A guitar's side wall is only 3 mm thick, too narrow an edge to glue a carved 4.5 mm plate on safely. The binding round the plate, 1.5 mm wide, takes the outer half of that edge. This part widens that edge from inside, along the treble half of the body. Each guitar takes two, one under the front and one over the back: 6,000 a year.

It is glued to the wall's inner face. From (−179.2, −52), heading almost along −y (273.1°), that face runs, as radius/turn in degrees with left positive: 446/0.9, 161/24, straight 20, 76/68, 221/34, 72/−74, 61/61, 19/129, 33/−114. A centre block with its side at y = −52 bounds the run at both ends.

The wall is 44 mm high. A jack sits at mid-height in the straight; keep 12 mm above and below its centre free. The only load is the plate's glue line, as the plate swells and shrinks.

The lining is 3 mm thick, which widens the plate's gluing edge from 1.5 to 4.5 mm, and 8 mm high, which gives it a broad glue face on the wall. Two of them leave 28 mm clear between, more than the 24 mm the jack needs.

The shape has to follow a 19 mm bend without gaps. Like any 3 mm wood there, a solid strip would crack, so it is glued up from 0.6 mm veneers in a hot form. The innermost veneer strains 0.3 / 16.3 = 1.8 %.

It is one band about 557 mm long, with no joints. Both ends stop a few millimetres short of the centre block, so the length needs no fitting on the bench. The section is a plain rectangle, so the same piece serves front and back.

CAD program (FreeCAD, mm):

```python
"""Treble lining."""

from math import copysign, cos, radians, sin
import FreeCAD as App
import Part
from FreeCAD import Vector

JOINT, OUTLINE_Y = 238, 28.5  # where the heel meets the rim, and where the rim starts to curve away from it
OUTLINE = [(15, -54), (9, 0), (72, 31), (37, 82), (89, 37), (588, 9), (62, -64), (121, 86), (166, 43), (449, 14), (164, 24),
           (20, 0), (79, 68), (224, 34), (69, -74), (64, 61), (22, 129), (30, -114), (56, -42)]
RIM_T = 3
LINING_H, LINING_T = 8, 3
TREBLE_LINING = (740, 1297)
TENON_W = 34
TENON_R = 4
MOUTH_Y = TENON_W / 2 + TENON_R


def follow(point, heading, size, turn):
    """The end of a line of that length, or of an arc of that radius and turn."""
    chord = 2 * size * sin(radians(abs(turn) / 2)) if turn else size
    way = radians(heading + turn / 2)
    return point[0] + chord * cos(way), point[1] + chord * sin(way)


def lining_face(run):
    """The footprint of the lining, between two distances along its middle from the neck."""
    inset = RIM_T + LINING_T / 2
    point, heading = (JOINT - inset, OUTLINE_Y), 90
    done = OUTLINE_Y - MOUTH_Y
    outer, inner = [], []
    for size, turn in OUTLINE:
        radius = size - inset * copysign(1, turn) if turn else size
        length = radius * radians(abs(turn)) if turn else size
        first, last = (min(max((end - done) / length, 0), 1) for end in run)

        def at(t, side):
            """The point at that fraction of the piece, that far to the left of the middle."""
            step = (radius, turn * t) if turn else (size * t, 0)
            x, y = follow(point, heading, *step) if t > 0 else point
            way = radians(heading + turn * t + 90)
            return Vector(x + side * cos(way), y + side * sin(way), 0)

        if last > first:
            for edges, side in ((outer, -LINING_T / 2), (inner, LINING_T / 2)):
                if turn:
                    curve = Part.Arc(at(first, side), at((first + last) / 2, side), at(last, side))
                else:
                    curve = Part.LineSegment(at(first, side), at(last, side))
                edges.append(curve.toShape())
        point, heading, done = follow(point, heading, radius, turn), heading + turn, done + length

    start, end = [Part.makeLine(outer[i].Vertexes[i].Point, inner[i].Vertexes[i].Point) for i in (0, -1)]
    return Part.Face(Part.Wire(outer + [end] + inner[::-1] + [start]))


result = lining_face(TREBLE_LINING).extrude(Vector(0, 0, LINING_H))
Part.show(result)
```
